A model aircraft carries a motor in a nacelle on the leading edge of each foam-cored wing. This piece passes the motor's loads into the wing and sets where the nacelle sits.

Datum: axis of the wing's joiner sleeve, on the chord plane; distances run along the chord.

- Sleeve: 9 mm outside diameter, passes through square to the piece.
- Nacelle socket: 2.2 wide, 8.2 high, centred on the chord plane. It runs from the wing's leading edge, 67.8 ahead, to 71.5 ahead, where the motor's space begins.
- Skins' inner faces, each side of the chord plane: 4.8 at 61.6 ahead, 10.4 at 35 ahead, 12.7 at the sleeve, 12.8 at 17 behind.
- Loads: 11 N of thrust forward, 0.125 N m about the thrust line, shared with the nacelle's own glued faces.
- 400 a year; low mass.

Thrust has to reach both skins and the sleeve, and the nacelle has to sit true without a jig. One flat plate along the chord does both, and 2 mm plywood cut by laser holds the outline well enough to be the locating piece.

The nose is 8 mm high and reaches 70.3 mm ahead of the sleeve. It fills the socket's height and width but stops about 1 mm short of its front end, so it stays out of the motor's space. At 11 N the nose carries 11 / (8 x 2) = 0.7 MPa.

Behind it the outline follows the skins' inner faces, so both edges are glued along their length. The plate runs 17 mm past the sleeve, which puts wood all round the 9.1 mm hole, with about 8 mm above and below. The 0.1 mm of play is for glue.

The model, in build123d:

```python
"""Motor rib. Ties the nacelle to both skins and to the joiner's sleeve; its nose locates the nacelle.

Drawn flat: x is the craft's y, which runs aft from the tip of the craft's nose, so the sleeve's axis is at x = 215.
y = 0 is the chord plane, z = 0 the middle of the plate's thickness.
"""

import math
from build123d import *

SPAN = 1010
PLATE_T = 2.5
ROOT_X, TIP_X = 55, SPAN / 2 - PLATE_T
ROOT_LE = 125
TIP_LE = 205
HINGE_Y = 348
SWEEP = (TIP_LE - ROOT_LE) / (TIP_X - ROOT_X)
GLUE = 0.1  # bond line
HINGE_T, HINGE_GAP = 6, 1
WING_END = HINGE_Y - HINGE_GAP / 2
ARCH, ARCH_POWER, NOSE_TRIM = 0.163, 0.6, 0.008
NOSE_SHARE = 0.03  # share of the chord that the leading strip takes
SHARES = (NOSE_SHARE, 0.045, 0.07, 0.11, 0.17, 0.25, 0.35, 0.5, 0.65, 0.8, 0.9, 1)
SKIN_T = 0.5
RIB_T = 2
JOINER_Y = 215
SLEEVE_D = 9
SLEEVE_RIB_X, RIB_REACH, RIB_NOSE = 241, 17, (2.5, 8)  # the ribs reach so far past the joiner; the motor rib's nose: ahead of the leading edge, high
MOTOR_X = 179


def leading_edge(x):
    return ROOT_LE + (x - ROOT_X) * SWEEP


def ordinate(x, share, inset=0.0):
    """y and z of the wing's face at a share of the chord, inset under it, and its slope there."""
    chord = WING_END - leading_edge(x)
    arch = ARCH * share**ARCH_POWER - NOSE_TRIM
    slope = ARCH * ARCH_POWER * share ** (ARCH_POWER - 1) * (1 - share) - arch
    depth = inset / math.hypot(1, slope)
    return leading_edge(x) + share * chord + depth * slope, HINGE_T / 2 + chord * arch * (1 - share) - depth, slope


def flank(x, side, inset=0.0, rise=0.0):
    """The wing's upper (1) or lower (-1) face at x, from the leading strip to the hinge."""
    rows = [ordinate(x, share, inset) for share in SHARES]
    chord = WING_END - leading_edge(x)
    ways = [Vector(0, chord, side * chord * row[2]) for row in (rows[0], rows[-1])]
    return Edge.make_spline([Vector(x, y, side * (z + rise)) for y, z, _ in rows], ways, parameters=list(SHARES), scale=False)


RIB_SLOTS = [(MOTOR_X, leading_edge(MOTOR_X), JOINER_Y + RIB_REACH), (SLEEVE_RIB_X, JOINER_Y - RIB_REACH, JOINER_Y + RIB_REACH)]


def core_section(x):
    """What lies between the skins, run on forward to the leading strip's glue face."""
    upper, lower = (flank(x, side, SKIN_T) for side in (1, -1))
    y, z, slope = ordinate(x, NOSE_SHARE, SKIN_T)
    front = ordinate(x, NOSE_SHARE)[0]
    corners = [upper @ 0, *(Vector(x, front, side * (z - slope * (y - front))) for side in (1, -1)), lower @ 0]
    return Face(Wire([upper, Edge.make_line(upper @ 1, lower @ 1), lower, *(Edge.make_line(a, b) for a, b in zip(corners, corners[1:]))]))


def inner_rib(x, y0, y1):
    """The section between the skins from y0 to y1, with the sleeve's hole, flat: x is the craft's y."""
    with BuildSketch() as outline:
        add(core_section(x + RIB_T / 2).transform_shape(Plane.YZ.offset(x + RIB_T / 2).forward_transform))
        with Locations((y0, 0)):
            Rectangle(y1 - y0, 40, align=(Align.MIN, Align.CENTER), mode=Mode.INTERSECT)
        with Locations((JOINER_Y, 0)):
            Circle((SLEEVE_D + GLUE) / 2, mode=Mode.SUBTRACT)
    return outline.sketch


RIB_NOSE_Y = leading_edge(MOTOR_X) - RIB_NOSE[0]

with BuildPart() as rib:
    with BuildSketch():
        add(inner_rib(*RIB_SLOTS[0]))
        with Locations((RIB_NOSE_Y, 0)):
            RectangleRounded(14, RIB_NOSE[1], 1, align=(Align.MIN, Align.CENTER))
    extrude(amount=RIB_T / 2, both=True)

result = rib.part
```
